A stepping motor needs its rotor shaft, 3,000 a year. Positions count from the mounting face. In front, a pulley with a 9.525 mm bore and a set screw uses 30 mm. Behind, bearings of 12 mm bore sit at 4.2 to 14.2 mm and 112.5 to 122.5 mm, the rear one held between a circlip behind it and a bush in front, 3.5 mm long with a 12.03 mm bore. Between them goes a rotor pack, 84 mm long with a 14.1 mm bore, three 5 × 22 mm keys centred at 37.5, 66 and 94.5 mm, and its front end at 24 mm; it slides on from the rear. An encoder wheel of 6.35 mm bore, 8.7 mm long with a set screw, must stop at 134.8 mm within 0.05 mm, and a circuit board lies at 147.5 mm. The pack's ring magnets must not be shorted. Loads are 110 N across the shaft 15 mm in front of the face, 200 N along it either way, and 4 N·m.

The magnets rule out magnetic steel, so I take stainless 303, which also turns well. The bar is 17 mm, the size of the only collar. That collar stops the pack at 24 mm and the front bearing at 14.2 mm. Everything behind it steps down, so the pack, the bush and the rear bearing go on from the rear; the step at 109 mm backs the bush.

The seats are 13.97 mm for the pack, 12.002 to 12.010 mm for pressed bearings, 9.512 to 9.525 mm for the pulley and 6.34 mm for the encoder wheel. All are ground between centres, with 0.25 mm deep run-out grooves. A 10 mm shoulder sets the wheel's height, and the shaft ends at 144.5 mm, 3 mm short of the board.

The weakest section is the 9.03 mm groove behind the output end. Bending is 110 × 18.7 / 72 = 29 MPa and torsion 28 MPa, 56 MPa combined; the thrust adds 3 MPa, and all of it is far below yield. Flats 0.8 mm and 0.5 mm deep take the two set screws, and keyways 3 mm deep take the keys.

The part in build123d (millimetres):

```python
"""Shaft. The collar stops the cups on one side and the front bearing on the other; flats and keyways face +x.

z = 0 is the step behind the pack's seat, 109 behind the mounting face, and z rises toward the pulley.
Names that end in _Z are heights over the motor's bottom, which lies 56 below that step.
"""

import math
from build123d import *

FACE_Z = 165                                    # mounting face
CAN_H = 39                                      # rear cap on can
OUTPUT_D, OUTPUT_L = 9.525, 30                  # NEMA 34 shaft, 3/8 in
FLAT_L = 16
FLAT_DEPTH = 0.8
TIP_CENTRE = 4                                  # 60 degree centre hole
LEAD_IN = 0.5                                   # chamfer on the shaft's ends and the bearing journals
NOSE_R = 0.4                                    # in turned corners
STACK_Z, SHEETS, SHEET_T = 56, 170, 0.5
STACK_L = SHEETS * SHEET_T
DRAFT = 2
FRONT_SEAT = 2.2
REAR_SEAT = 3.5
PAD_H = 0.5
BEARING_W = 10
CUP_BORE, CORE_D, JOURNAL_D, COLLAR_D = 14, 13.97, 12.01, 17    # the cups slide on, and are bonded
JOURNAL_OVER, CLIP_LAND = 0.5, 1.5              # past the front bearing, and past the circlip
TAIL_D, TAIL_L, TAIL_FLAT_L, TAIL_FLAT_DEPTH, TAIL_CENTRE, TAIL_SHOULDER_D = 6.34, 9.7, 7, 0.5, 2.5, 10
GROOVE_W, GROOVE_DEPTH = 1.1, 0.25              # run-out for the grinding wheel, and DIN 471 groove for a 12 mm shaft
SETS, CUP_SHEETS, RIM_SHEETS = 3, 23, 2         # a cup is a baked stack of full sheets, and of rim sheets round the magnet
CUP_H = (CUP_SHEETS + RIM_SHEETS) * SHEET_T
MAGNET_T = 4
MAGNET_SINK = RIM_SHEETS * SHEET_T
SET_L = 2 * (CUP_H - MAGNET_SINK) + MAGNET_T
SPACER_T = 1.52
KEY_W, KEY_L, KEY_DEPTH = 5, 22, 3              # DIN 6885 for a 14 mm shaft
KEY_SEAT_W = 4.98
BUSH_L = STACK_Z - CAN_H - REAR_SEAT - BEARING_W
SET_TOPS = [STACK_L - k * (SET_L + SPACER_T) for k in range(SETS)]
SPRING_H = 2
SPRING_Z = FACE_Z - FRONT_SEAT - SPRING_H
BASE_T = 5
BASE_Z = CAN_H - PAD_H - BASE_T
WHEEL_DROP = 4.5
WHEEL_HUB_TOP = 1.2


def lean(height, degrees=DRAFT):
    return height * math.tan(math.radians(degrees))


def outline(corners, plane=Plane.XZ):
    """A sketch through corners (u, v) or (u, v, radius); on XZ it is a half section to revolve."""
    with BuildSketch() as sketch:
        with BuildLine():
            Polyline([c[:2] for c in corners], close=True)
        make_face()
        for u, v, radius in (c for c in corners if len(c) == 3):
            fillet(sketch.vertices().sort_by_distance((u, v, 0))[0], radius)
    return plane * sketch.sketch


KEY_CENTRES = [top - SET_L / 2 for top in SET_TOPS]
COLLAR_TOP = SPRING_Z - BEARING_W - STACK_Z
FRONT_STEP = COLLAR_TOP + BEARING_W + JOURNAL_OVER
SHAFT_TOP = FACE_Z + OUTPUT_L - STACK_Z
CLIP_TOP = -BUSH_L - BEARING_W
REAR_STEP = CLIP_TOP - GROOVE_W - CLIP_LAND
TAIL_TOP = BASE_Z - WHEEL_DROP + WHEEL_HUB_TOP - STACK_Z        # this shoulder sets the code disc in the middle of the reader's slot
SHAFT_END = TAIL_TOP - TAIL_L

core, collar, journal, output, shoulder, tail = CORE_D / 2, COLLAR_D / 2, JOURNAL_D / 2, OUTPUT_D / 2, TAIL_SHOULDER_D / 2, TAIL_D / 2
with BuildPart() as shaft:
    revolve(outline([(0, SHAFT_END + TAIL_CENTRE / 2 / lean(1, 30)), (TAIL_CENTRE / 2, SHAFT_END), (tail - LEAD_IN, SHAFT_END), (tail, SHAFT_END + LEAD_IN),
                     (tail, TAIL_TOP), (shoulder - 0.3, TAIL_TOP), (shoulder, TAIL_TOP + 0.3), (shoulder, REAR_STEP, NOSE_R), (journal - LEAD_IN, REAR_STEP),
                     (journal, REAR_STEP + LEAD_IN), (journal, 0), (core - 0.3, 0), (core, 0.3), (core, STACK_L), (collar - 0.3, STACK_L), (collar, STACK_L + 0.3),
                     (collar, COLLAR_TOP - 0.3), (collar - 0.3, COLLAR_TOP), (journal, COLLAR_TOP), (journal, FRONT_STEP - LEAD_IN), (journal - LEAD_IN, FRONT_STEP),
                     (output, FRONT_STEP), (output, SHAFT_TOP - LEAD_IN), (output - LEAD_IN, SHAFT_TOP), (TIP_CENTRE / 2, SHAFT_TOP),
                     (0, SHAFT_TOP - TIP_CENTRE / 2 / lean(1, 30))]))
    for r, z in ((tail, TAIL_TOP - GROOVE_W), (journal, CLIP_TOP - GROOVE_W), (journal, -GROOVE_W), (core, STACK_L - GROOVE_W), (journal, COLLAR_TOP), (output, FRONT_STEP)):
        revolve(outline([(r - GROOVE_DEPTH, z), (r + 1, z), (r + 1, z + GROOVE_W), (r - GROOVE_DEPTH, z + GROOVE_W)]), mode=Mode.SUBTRACT)
    with Locations((output - FLAT_DEPTH, 0, SHAFT_TOP)):
        Box(2, OUTPUT_D, FLAT_L, align=(Align.MIN, Align.CENTER, Align.MAX), mode=Mode.SUBTRACT)
    with Locations((tail - TAIL_FLAT_DEPTH, 0, SHAFT_END)):
        Box(2, TAIL_D, TAIL_FLAT_L, align=(Align.MIN, Align.CENTER, Align.MIN), mode=Mode.SUBTRACT)
    with BuildSketch(Plane.YZ.offset(CUP_BORE / 2 - KEY_DEPTH)):
        with Locations(*[(0, z) for z in KEY_CENTRES]):
            SlotOverall(KEY_L + 0.2, KEY_SEAT_W, rotation=90)
    extrude(amount=KEY_W, mode=Mode.SUBTRACT)

result = shaft.part
```
